Two of these stand upright on the turntable of a hydraulic log arm and carry the pins of its column and its lift cylinders. Datum: x = 0 on the slewing axis, forward negative; z = 0 on the turntable's top.

- Column pin: 60 mm, at (0, 87). Worst load per lug: 70 kN upward, with 28 kN fore or aft when a log is slewed into a pile.
- Lift cylinder pin: 40 mm, at (−212, 57). Worst load per lug: 16 kN downward.
- Each pin has a lock plate on the lug's outer face. One is held by an M12 bolt 62 mm behind the column pin, 5° below level; the other by an M10 bolt 48 mm behind the lift pin, level with it.
- Inner faces of the two lugs: 220 mm apart.
- Turntable: 25 mm steel, free from x = −445 to 267 along the lug.
- Both lugs' bores must line up once fixed.
- Outdoors. 80 a year.

Both pins load the lug in its own plane, so one thick plate does the work. It is cut from 25 mm S355, drilled and tapped, welded to the turntable, then reamed in line with its partner, because welding would pull finished bores out of line.

The head round the column pin has a radius of 82 mm, which leaves 52 mm above the bore. At 70 kN the pin bears at 70,000 / (60 × 25) = 47 MPa, and the two shear planes above it carry 27 MPa. Round the lift pin a 42 mm radius is enough.

The foot runs from x = −425 to 250. That gives 675 mm of weld against the upward pull and leaves at least 17 mm of turntable at each end for the fillet. Hollow curves join the heads to each other and to the tail, so the edge has no sharp inner corner under load. Both bores have 1 mm lead-ins for the pins. The tail also has a 36 mm hole.

The model, in CadQuery:

```python
"""Foot lug, drawn lying flat: x is the brief's x, y is the brief's z (up from the turntable), and the plate's thickness runs along z."""

import math
import cadquery as cq

FOOT_Z = 350
LEAD_IN = 1
PEDESTAL_H = 180
RING_H = 64
SEAT_DEPTH = 3
TABLE_Z = PEDESTAL_H + RING_H - 2 * SEAT_DEPTH
TABLE_T = 25
TABLE_TOP = TABLE_Z + TABLE_T
FOOT_LUG_T, FOOT_LUG_R, FOOT_LUG_ENDS = 25, 82, (-425, 250)
LIFT_FOOT = (-212, 320)
BIG_FLAG = (62, 12)  # reach, bolt
FLAG = (48, 10)
FOOT_PIN = (60, BIG_FLAG)  # diameter, flag
LIFT_FOOT_PIN = (40, FLAG)
FLAG_WAY = {"foot": -5, "lift foot": 0}


def polar(r, angle, centre=(0, 0)):
    return centre[0] + r * math.cos(math.radians(angle)), centre[1] + r * math.sin(math.radians(angle))


def bearing(a, b):
    return math.degrees(math.atan2(b[1] - a[1], b[0] - a[0]))


def tangent(a, b):
    """The straight from round a to round b of an outline that runs anticlockwise: its start and end."""
    way = bearing(a, b) - math.degrees(math.asin((b[2] - a[2]) / math.dist(a[:2], b[:2])))
    return polar(a[2], way - 90, a), polar(b[2], way - 90, b)


def outline(*rounds):
    """A closed wire that runs anticlockwise from round to round."""
    straights = [tangent(a, b) for a, b in zip(rounds, rounds[1:] + rounds[:1])]
    wire = cq.Workplane("XY").moveTo(*straights[0][0])
    for k, (_, end) in enumerate(straights):
        following = (k + 1) % len(rounds)
        wire = wire.lineTo(*end)
        if rounds[following][2]:
            wire = wire.tangentArcPoint(straights[following][0], relative=False)
    return wire.close()


FOOT_ON_TABLE, LIFT_ON_TABLE = (0, FOOT_Z - TABLE_TOP), (LIFT_FOOT[0], LIFT_FOOT[1] - TABLE_TOP)
PINNED = [(FOOT_PIN, FOOT_ON_TABLE, FLAG_WAY["foot"]), (LIFT_FOOT_PIN, LIFT_ON_TABLE, FLAG_WAY["lift foot"])]


def make_foot_lug():
    lug = outline(
        (FOOT_LUG_ENDS[0], 0, 0),
        (FOOT_LUG_ENDS[1], 0, 0),
        (FOOT_LUG_ENDS[1] - 20, 40, 20),
        (170, 240, -140),
        (*FOOT_ON_TABLE, FOOT_LUG_R),
        (-135, 150, -50),
        (*LIFT_ON_TABLE, 42),
        (FOOT_LUG_ENDS[0], 12, 0),
    ).extrude(FOOT_LUG_T)

    # the pins' bores, with a lead-in at both rims
    for (d, _), centre, _ in PINNED:
        lug = lug.faces(">Z").workplane(origin=(0, 0, 0)).pushPoints([centre]).hole(d)
    lug = lug.edges("%CIRCLE").filter(lambda e: e.IsClosed()).chamfer(LEAD_IN)

    # the tapped holes of the pins' flags
    for (_, (reach, bolt)), centre, way in PINNED:
        lug = lug.faces(">Z").workplane(origin=(0, 0, 0)).pushPoints([polar(reach, way, centre)]).hole(bolt)

    return lug.faces(">Z").workplane(origin=(0, 0, 0)).pushPoints([(155, 48)]).hole(36)


result = make_foot_lug()
```
